A 93 kg cleaning trolley needs something to push, steer and lift it by. It fastens between two side plates whose inner faces are 474 apart.

Take the front bolt hole in each plate as datum, 723 above the floor. A second hole lies 70.5 behind and 8.7 above it; both are for M8 bolts. A control box sits between the plates, its underside 34 above the datum and its rear edge 133 behind. Electrical leads hang as far as 295 behind, and hands must stay clear of them. The hands should find their grip at 900 to 1000 above the floor, and nothing may reach more than 500 behind the datum.

One person pushes with 200 N, pulls sideways with 150 N, and lifts the rear with 410 N. Hands are wet and greasy, and the machine is washed down. We build 300 a year.

One bent tube gives both legs and the grip with no welds to clean. I choose 304 stainless, 25 × 2, bent over a mandrel and polished, because it is washed and handled wet.

Each leg lies against its plate, so the legs are 449 between centres. They leave at 7°, the slope of the two holes, and pass under the control box with 5 to spare. Behind it they turn up at 56° and put the grip at 953 above the floor, 373 behind the datum and clear of the leads. All four bends have a radius of 60.

Lifting is the worst load: 205 N per leg at 302 from the rear hole makes 62 N·m. The section modulus there is about 750 mm³, so the stress is about 80 MPa, against a yield near 215.

The 9 mm holes run sideways, near the neutral axis for lifting. The ends stay open for plugs that keep the bolts from crushing the tube.

CAD program (CadQuery, mm):

```python
"""Handle."""

import math
import cadquery as cq

Y = cq.Vector(0, 1, 0)
CLEAR = {4: 4.5, 5: 5.5, 6: 6.6, 8: 9}
FRAME_T = 3
PLATE_Y = 240
INNER_Y = PLATE_Y - FRAME_T
HANDLE_D, HANDLE_WALL, HANDLE_BEND_R = 25, 2, 60
HANDLE_Y = INNER_Y - HANDLE_D / 2
HANDLE_FOOT, HANDLE_FOOT_RISE, HANDLE_LEG, HANDLE_LEG_RISE = 264, 7, 242, 56
HANDLE_HOLES = (25, 96)  # from the tube's ends


def slant(degrees):
    """A direction in the side view, measured up from +x."""
    return cq.Vector(math.cos(math.radians(degrees)), 0, math.sin(math.radians(degrees)))


def handle_corners():
    """The handle's centre line, from the middle between its two ends."""
    knee = slant(180 - HANDLE_FOOT_RISE) * HANDLE_FOOT
    side = [cq.Vector(), knee, knee + slant(180 - HANDLE_LEG_RISE) * HANDLE_LEG]
    return [p - Y * HANDLE_Y for p in side] + [p + Y * HANDLE_Y for p in side[::-1]]


def make_handle():
    corners = handle_corners()
    path = cq.Wire.makePolygon(corners).fillet(HANDLE_BEND_R)
    tube = (
        cq.Workplane(cq.Plane(origin=corners[0], normal=corners[1] - corners[0]))
        .circle(HANDLE_D / 2)
        .circle(HANDLE_D / 2 - HANDLE_WALL)
        .sweep(path)
    )
    bolts = [slant(180 - HANDLE_FOOT_RISE) * d for d in HANDLE_HOLES]
    holes = (
        cq.Workplane("XZ")
        .pushPoints([(p.x, p.z) for p in bolts])
        .circle(CLEAR[8] / 2)
        .extrude(PLATE_Y, both=True)
    )
    return tube.cut(holes)


result = make_handle()
```
